A drone's landing gear hangs from two rails, held on the arms by split clamps. Design the upper half for the right-hand pattern; 3,000 a year.

Origin at the aircraft's centre, x outward along the arm's axis, y aside, z up. The arm is a 35 mm carbon tube on y = z = 0. The rail is a 16 x 2 mm tube at z = 0, 45° to the arm, which ends at (174, −25.5) and comes in from smaller x and y. It has a 6 mm vertical hole through both walls at (167.6, −31.8).

The lower half exists: same seats, a 5.8 mm peg into the rail's hole, and M4 clearance holes at (157, ±22) and (183.5, ±22). Leave 0.8 between the halves. Along the arm you have x = 145 to 200.

In a 2 g landing the clamp takes 160 N upward and 20 N m about the rail. Mud and wash-down are normal.

Twenty newton metres about a 16 mm tube is too much to trust to friction, so this half gets a peg too, 5.8 mm across and reaching 1.9 mm into the rail's hole. Two pegs bearing at 7 mm radius share the torque: 20 / (2 × 0.007) = 1.4 kN each, or 54 MPa in shear.

Two seats that cross at 45°, a peg and two bosses are slow to mill but come out of a die in one shot, so I cast it in A380 and paint it. Block, flange and bosses rise from the split face with 1.5 to 2° of draft.

A 2.5 mm shell wraps the arm from x = 150 to 190 and spreads the grip on the carbon. On the rail's side the casting is a solid 10.6 mm high block; on the other, a low flange joins two 9 mm bosses. All four holes are tapped M4, so no nuts are needed. The face stands back 0.4 mm, half the gap.

CAD program (CadQuery, mm):

```python
"""Rail clamp right."""

import math
import cadquery as cq

CLAMP_GAP = 0.8  # between the halves of a split clamp
INNER_D = 35
RAIL_CLAMP_SPAN = (150, 190)
RAIL_CLAMP_D = 40
RAIL_CLAMP_H = 11
RAIL_CLAMP_FLANGE = 26.6
RAIL_CLAMP_SCREWS = [(r, side * 22) for r in (157, 183.5) for side in (1, -1)]
RAIL_PEG_Y = 96
RAIL_PEG = (5.8, 1.9)
GEAR_D = 16
RAIL_X = 141
RAIL_HALF = 105


def polar(r, across, angle):
    a = math.radians(angle)
    return (r * math.cos(a) - across * math.sin(a), r * math.sin(a) + across * math.cos(a))


def rail_clamp_seats():
    tube = cq.Workplane("YZ", origin=(RAIL_CLAMP_SPAN[0] - 30, 0, 0)).circle(INNER_D / 2).extrude(100)
    rail = (
        cq.Workplane("XY", origin=(RAIL_X, 0, 0))
        .polyline([(0, 80), (GEAR_D / 2, 80), (GEAR_D / 2, RAIL_HALF + 0.3), (0, RAIL_HALF + 0.8)])
        .close()
        .revolve(360, (0, 0, 0), (0, 1, 0))
        .rotate((0, 0, 0), (0, 0, 1), -45)
    )
    return tube, rail


def rail_clamp_body():
    """Half of the clamp that holds a rail on an arm's tube; the rail leaves on the -y side."""
    (r0, r1), low = RAIL_CLAMP_SPAN, CLAMP_GAP / 2
    height = RAIL_CLAMP_H - low
    to_arm = lambda x, y: polar(x, y, -45)
    corners = [
        to_arm(RAIL_X - 10, 87),
        to_arm(RAIL_X + 10.5, 87),
        to_arm(RAIL_X + 10.5, 117.5),
        (r1 - 0.5, -12),
        (r0 + 0.5, -12),
        (r0 + 1, -22),
    ]

    shell = (
        cq.Workplane("XY")
        .polyline([(r0, 0), (r0 + 0.5, RAIL_CLAMP_D / 2), (r1 - 0.5, RAIL_CLAMP_D / 2), (r1, 0)])
        .close()
        .revolve(360, (0, 0, 0), (1, 0, 0))
    )
    below = cq.Workplane("XY", origin=(r0 - 1, -30, -30)).box(r1 - r0 + 2, 60, 30 + low, centered=False)

    rail_side = (
        cq.Workplane("XY", origin=(0, 0, low))
        .placeSketch(cq.Sketch().polygon(corners + corners[:1]).vertices().fillet(1.5))
        .extrude(height, taper=2)
    )

    x0, x1 = RAIL_CLAMP_SCREWS[0][0], RAIL_CLAMP_SCREWS[2][0]
    flange = (
        cq.Workplane("XY", origin=((x0 + x1) / 2, (15 + RAIL_CLAMP_FLANGE) / 2, low))
        .placeSketch(cq.Sketch().rect(x1 - x0, RAIL_CLAMP_FLANGE - 15).vertices().fillet(1))
        .extrude(RAIL_CLAMP_H / 2 - low, taper=1.5)
    )

    clamp = shell.cut(below).union(rail_side)
    for r, y in RAIL_CLAMP_SCREWS:
        if y > 0:
            clamp = clamp.union(cq.Workplane("XY", origin=(r, y, low)).circle(9 / 2).extrude(height, taper=2))
    clamp = clamp.union(flange)

    for seat in rail_clamp_seats():
        clamp = clamp.cut(seat)

    peg = (
        cq.Workplane("YX", origin=(*to_arm(RAIL_X, RAIL_PEG_Y), GEAR_D / 2 + 0.2))
        .circle(RAIL_PEG[0] / 2)
        .extrude(RAIL_PEG[1] + 0.2, taper=3)
    )
    return clamp.union(peg)


hole_d = 4

screws = cq.Workplane("XY").pushPoints(RAIL_CLAMP_SCREWS).circle(hole_d / 2).extrude(RAIL_CLAMP_H + 1)

result = rail_clamp_body().cut(screws)
```
